A bench-top roundness tester has a swinging arm on a carriage that slides on a 40 mm steel column. A hand screw on the column's axis sets the height. We need the part that joins this screw to the carriage.

Heights count from the carriage's top face:
- The column's end lies anywhere from 10 mm below to 60 mm above it.
- The screw has a 22 mm collar, 5 mm thick, with a 2 mm bronze washer on top. At the lowest setting the collar touches the column's end.
- Above the collar a 13.94 mm journal runs 12.2 mm up to the knob's hub. Leave 0.2 mm of end play.

The carriage's top is 60 mm wide and reaches 32 mm in front of the axis and 68 mm behind. Don't overhang it.

Carriage and arm weigh 55 N. With the column clamp slack, a hand may add 150 N. Expect copper dust and light oil. 60 a year.

The part has to swallow the column's end and hang the carriage on the screw's collar, so it is a deep cup upside down. It is turned from C45 bar, milled at the flange and nickel-plated against rust.

- **Depth:** 60 mm of column, 5 mm of collar and 2 mm of washer make 67 mm inside. The 42 mm bore leaves 1 mm round the column.
- **Roof:** 10 mm thick, which with the washer leaves 0.2 mm of the journal as end play. Its 14 H7 hole guides the screw. The load of 55 + 150 = 205 N presses on 222 mm² of washer, under 1 MPa.
- **Flange:** four M4 screws carry the carriage, about 51 N each. They sit on a 30 mm radius, so their 7 mm heads clear the 50 mm body by 1.5 mm. That takes a 70 mm flange, 9 mm thick, which is cut flush with the carriage at both sides and in front.

A 48 mm neck, 3 mm wide, separates flange and body.

The model, in build123d:

```python
"""Column cap. Takes the column's end when the carriage goes down; the flange is cut flush with the carriage."""

import math
from build123d import *

UP = (0, 0, 1)
RIGHT = (1, 0, 0)
BACK = (0, 1, 0)
BOTH = (-1, 1)
STANDING = (Align.CENTER, Align.CENTER, Align.MIN)
HANGING = (Align.CENTER, Align.CENTER, Align.MAX)
CLEARANCE = {3: 3.4, 4: 4.5, 5: 5.5, 6: 6.6, 8: 9}
COUNTERBORE = {3: 6, 4: 7.5, 6: 11}
HEAD_SINK = 4.4  # counterbore of an M4 cap screw
CARRIAGE_W = 60
CARRIAGE_Y = (-32, 68)  # from the column's axis
CAP_D, CAP_H, CAP_ROOF, CAP_BORE = 50, 77, 10, 42
CAP_FLANGE_D, CAP_FLANGE_T, CAP_FILLET = 70, 9, 2
CAP_UNDERCUT_D, CAP_UNDERCUT_W = 48, 3
CAP_SCREW_R = 30
CAP_SCREWS = [(s * CAP_SCREW_R * math.sqrt(0.5), t * CAP_SCREW_R * math.sqrt(0.5)) for s in BOTH for t in BOTH]
HEIGHT_JOURNAL_D = 14


def at(point, axis=UP, x_dir=None):
    """The place whose z axis points along axis."""
    return Location(Plane(point, x_dir=x_dir or (BACK if abs(axis[0]) == 1 else RIGHT if axis[0] == 0 else UP), z_dir=axis))


def across(width):
    return -width / 2, width / 2


def block(x, y, z, mode=Mode.ADD):
    """A box between two values on each axis."""
    with Locations((min(x), min(y), min(z))):
        Box(abs(x[1] - x[0]), abs(y[1] - y[0]), abs(z[1] - z[0]), align=Align.MIN, mode=mode)


def disc(d, z0, z1, mode=Mode.ADD):
    """A round step on the z axis."""
    with Locations((0, 0, min(z0, z1))):
        Cylinder(d / 2, abs(z1 - z0), align=STANDING, mode=mode)


def bore(points, face, d, depth):
    """Flat-bottomed or through holes in the face that looks along face."""
    with Locations(*[at(p, face) for p in points]):
        Cylinder(d / 2, depth, align=HANGING, mode=Mode.SUBTRACT)


def counterbore(points, face, m, through, sink):
    bore(points, face, CLEARANCE[m], through)
    bore(points, face, COUNTERBORE[m], sink)


def rims(part, d, z):
    """The round edges of that diameter at that height."""
    return part.edges().filter_by(GeomType.CIRCLE).filter_by(lambda e: abs(e.radius - d / 2) < 0.001 and abs(e.arc_center.Z - z) < 0.001)


with BuildPart() as cap:
    disc(CAP_FLANGE_D, 0, CAP_FLANGE_T)
    block(across(CARRIAGE_W), CARRIAGE_Y, (0, CAP_FLANGE_T), Mode.INTERSECT)
    disc(CAP_UNDERCUT_D, 0, CAP_H)
    disc(CAP_D, CAP_FLANGE_T + CAP_UNDERCUT_W, CAP_H)
    fillet(rims(cap, CAP_D, CAP_H), CAP_FILLET)
    disc(CAP_BORE, 0, CAP_H - CAP_ROOF, Mode.SUBTRACT)
    disc(HEIGHT_JOURNAL_D, 0, CAP_H, Mode.SUBTRACT)  # H7
    counterbore([(x, y, CAP_FLANGE_T) for x, y in CAP_SCREWS], UP, 4, CAP_FLANGE_T, HEAD_SINK)

result = cap.part
```
